An air splint straightens wrist and fingers with a long inflatable bag in a cloth pocket under the pad. The bag is made of two sheets. This is the upper one, seen with the pad below; the lower one carries the air port, an elbow that lies between bag and pad.

Requirements:
- The pocket is 431 mm long on the pad. Half its outline seen from the side is 453 mm, and a pleat at the wrist adds up to 31 mm. Half its girth is 78 mm at most.
- The pocket, not the bag, must carry the thrust at up to 50 kPa.
- Empty, the bag has to lie loose within the pocket's length, and fold as the hand curls.
- It must be airtight, and ward staff roll it in and out through an opening in the pocket.
- 1,200 a year, with no moulds for soft parts.

The bag must never go taut before its pocket does, so it is cut oversize both ways. The sheet is a plain rectangle, 505 x 92 mm, with 14 mm corners. A 4 mm weld all round leaves 497 x 84 mm inside, against 453 + 31 = 484 and 78 mm.

As the pocket takes the load, the sheet only has to hold air. I use 0.2 mm TPU-coated nylon, which welds face to face to its twin and folds easily. It is laser-cut flat, and has no hole, as the port is in the other sheet.

A 505 mm bag laid straight would not fit a 431 mm pocket. Laid at 45° to the pocket and folded to and fro in folds about 41 mm wide, it takes up 411 mm of length. The loose folds open out as air comes in.

The part in CadQuery (millimetres):

```python
"""Long bladder's upper sheet, drawn folded and with the pad below: x runs across the pocket, y away from the pad, z along the pocket."""

import math
import cadquery as cq


def sin(degrees):
    return math.sin(math.radians(degrees))


def cos(degrees):
    return math.cos(math.radians(degrees))


FILM_T = 0.2
FILM_BEND = 0.7
LONG_BLADDER = (505, 92, 14)
LONG_SLANT = 45
LONG_TIP, LONG_FOLDS, LONG_FOLD_W = 12, 8, 41
ELBOW_H, ELBOW_Z, ELBOW_BAY = 6, 5.5, 30  # the port's elbow: its tail's axis under the bag and over the pad; the width of the fold that it lies in
UPPER = 1  # a bladder's upper sheet lies over the face where the sheets meet


def long_way():
    """A long bladder's folds, seen along its pocket: one corner lies on the pad, the next fold spans the elbow."""
    riser = ELBOW_Z + ELBOW_H - 4 * FILM_BEND
    way = [(LONG_TIP, 180, FILM_BEND), (ELBOW_BAY, -90, -FILM_BEND), (riser, -90, -FILM_BEND), ((ELBOW_BAY + LONG_FOLD_W) / 2, 180, FILM_BEND)]
    return way + [(LONG_FOLD_W, side * 180, side * FILM_BEND) for k in range(1, LONG_FOLDS) for side in [(-1) ** k]] + [(LONG_FOLD_W, 0, 0)]


def long_middle():
    """How far along that way the middle of the sheet lies."""
    length, width, radius = LONG_BLADDER
    return (length / 2 - radius) * sin(LONG_SLANT) + (width / 2 - radius) * cos(LONG_SLANT) + radius


def long_flat():
    """A long bladder's sheet before it is folded: x runs along the way, y along the pocket."""
    length, width, radius = LONG_BLADDER
    flat = cq.Sketch().rect(length, width, angle=LONG_SLANT - 90).vertices().fillet(radius).reset()
    return flat.moved(cq.Location(cq.Vector(long_middle(), 0, 0)))


def walk(way, out):
    """Edges of a strip's face, out from its inside. way: (straight, left turn, inside radius) in turn."""
    at, heading, edges = cq.Vector(0, -out, 0), 0, []
    for straight, turn, radius in way:
        corner = at + cq.Vector(cos(heading), sin(heading), 0) * straight
        edges.append(cq.Edge.makeLine(at, corner))
        at = corner
        if turn:
            centre = at + cq.Vector(-sin(heading), cos(heading), 0) * (radius + out)
            middle, end = [centre + cq.Vector(sin(heading + t), -cos(heading + t), 0) * (radius + out) for t in (turn / 2, turn)]
            edges.append(cq.Edge.makeThreePointArc(at, middle, end))
            at, heading = end, heading + turn
    return edges


sheet = UPPER

flat, along, reach = long_flat(), 0, LONG_BLADDER[0]
film = cq.Workplane("XY")
for middle, inner, outer in zip(*[walk(long_way(), (side - sheet) * FILM_T / 2) for side in (0, -1, 1)]):
    length = middle.Length()
    share = (
        flat.moved(cq.Location(cq.Vector(-along, 0, 0)))
        .push([(length / 2, 0)])
        .rect(length, 2 * reach, mode="i")
        .reset()
    )
    along += length
    if middle.geomType() == "LINE":
        tangent = middle.tangentAt(0)
        plane = cq.Plane(origin=middle.positionAt(0), xDir=tangent, normal=tangent.cross(cq.Vector(0, 0, 1)))
        piece = cq.Workplane(plane).placeSketch(share).extrude(FILM_T / 2, both=True)
    else:
        corners = share.vertices().vals()
        start, end = [sorted(v.Y for v in corners if abs(v.X - x) < 1e-4) for x in (0, length)]
        rims = [(inner, 0), (outer, 0), (outer, -1), (inner, -1)]
        sections = []
        for step in range(9):
            t = step / 8
            points = [edge.positionAt(t) + cq.Vector(0, 0, start[k] + (end[k] - start[k]) * t) for edge, k in rims]
            sections.append(cq.Wire.makePolygon(points, close=True))
        piece = cq.Workplane(obj=cq.Solid.makeLoft(sections))
    film = film.union(piece)

result = film
```
